Last rotating piece of a small planetary gearbox that drives the wheels of a teaching robot. Three planets push it round, and it turns an axle.

Datum: the gearbox's outer end face, on the axis; depths go inward.

- End wall: 2.2 mm thick with a 9.2 mm bore. Behind it is a recess 22.6 mm across, which ends at the first ring gear, at 4.35 mm.
- Planets: bores of 3.3 mm, 2.6 mm wide, on a 6 mm radius at 120°, directly behind the carrier.
- Axle: cross-shaped, 4.65 mm over the tips with 1.8 mm webs. It enters 4.0 mm deep and is pushed in by hand.
- Torque up to 0.32 N m, speed up to 200 rpm, greased. There is no separate bearing.
- The carrier must not tilt by more than 0.5°.
- 40,000 a year.

With no bearing, the carrier has to guide itself against the case. Acetal suits that: it slides well and needs only grease.

The hub is 9.0 mm across and runs in the bore with 0.2 mm of clearance. The 2.2 mm wall alone would let it rock, so a flange of 22.4 mm and 2 mm thick runs in the recess. With 0.15 mm of float, the tilt is 0.15/22.4, or 0.4°.

Three 3.2 mm pegs are moulded on behind. At 0.32 N m each takes 320/(3 × 6) = 18 N. Acting 1.4 mm from the root, that bends it with about 8 MPa, far below what acetal bears.

The cross hole grips two opposite tips of the axle by 0.03 mm and clears the rest, so a hand can push the axle in. The flanks carry the torque. The mould parts in the flange, and the gate sits round the end of the socket.

The part in FreeCAD (millimetres):

```python
"""Output carrier. Z = 0 is the flange's inner face, 4.275 mm inside the gearbox's outer end face when the float is shared equally; +Z points outward, and the pegs point inward."""

import math
import FreeCAD as App
import Part
from FreeCAD import Vector

AXLE_D = 4.65
AXLE_WEB = 1.8
CROSS_GRIP, CROSS_PLAY = 0.03, 0.04  # a cross hole grips two opposite tips of its axle, and clears the other two and the flanks
DRUM_WALL = 2.2
MODULE = 0.5
SUN_TEETH = 8
PLANET_TEETH = 16
PLANET_ORBIT = MODULE * (SUN_TEETH + PLANET_TEETH) / 2
PLANET_ANGLES = (0, 120, 240)
PLANET_FACE = 2.6
PEG_D = 3.2
ARM_STAGES, DRIVE_STAGES = 3, 2
OUTPUT_HUB_D = {ARM_STAGES: 12, DRIVE_STAGES: 9}
OUTPUT_PLATE_D, OUTPUT_PLATE, OUTPUT_FLOAT = 22.4, 2, 0.15  # the output's flange runs between the end wall and the first ring, and takes the tilt
DRUM_FACE = DRUM_WALL + OUTPUT_PLATE + OUTPUT_FLOAT
OUTPUT_Z = -DRUM_FACE + OUTPUT_FLOAT / 2


def toward(start, length, angle):
    return (start[0] + length * math.cos(math.radians(angle)), start[1] + length * math.sin(math.radians(angle)))


def cross_hole(z0, z1):
    """A hole that takes a cross axle by hand: it grips the tips along X."""
    arms = []
    w = (AXLE_WEB + CROSS_PLAY) / 2
    for angle, across in ((0, AXLE_D - CROSS_GRIP), (90, AXLE_D + CROSS_PLAY)):
        r = across / 2
        x = math.sqrt(r**2 - w**2)
        outline = Part.Wire([
            Part.LineSegment(Vector(-x, -w, z0), Vector(x, -w, z0)).toShape(),
            Part.Arc(Vector(x, -w, z0), Vector(r, 0, z0), Vector(x, w, z0)).toShape(),
            Part.LineSegment(Vector(x, w, z0), Vector(-x, w, z0)).toShape(),
            Part.Arc(Vector(-x, w, z0), Vector(-r, 0, z0), Vector(-x, -w, z0)).toShape(),
        ])
        arm = Part.Face(outline).extrude(Vector(0, 0, z1 - z0))
        arms.append(arm.rotated(Vector(0, 0, 0), Vector(0, 0, 1), angle))
    return arms[0].fuse(arms[1]).removeSplitter()


def planet_pegs():
    pegs = []
    for angle in PLANET_ANGLES:
        x, y = toward((0, 0), PLANET_ORBIT, angle)
        shank = Part.makeCylinder(PEG_D / 2, PLANET_FACE - 0.3, Vector(x, y, -PLANET_FACE + 0.3))
        tip = Part.makeCone(PEG_D / 2 - 0.3, PEG_D / 2, 0.3, Vector(x, y, -PLANET_FACE))
        pegs += [shank, tip]
    return pegs


def make_output_carrier():
    r, top = OUTPUT_HUB_D[DRIVE_STAGES] / 2, -OUTPUT_Z
    flange = Part.makeCylinder(OUTPUT_PLATE_D / 2, OUTPUT_PLATE)
    hub = Part.makeCylinder(r, top - 0.3 - OUTPUT_PLATE, Vector(0, 0, OUTPUT_PLATE))
    hub_end = Part.makeCone(r, r - 0.3, 0.3, Vector(0, 0, top - 0.3))
    body = flange.multiFuse([hub, hub_end] + planet_pegs()).removeSplitter()
    return body.cut(cross_hole(0, top)).removeSplitter()


result = make_output_carrier()
Part.show(result)
```
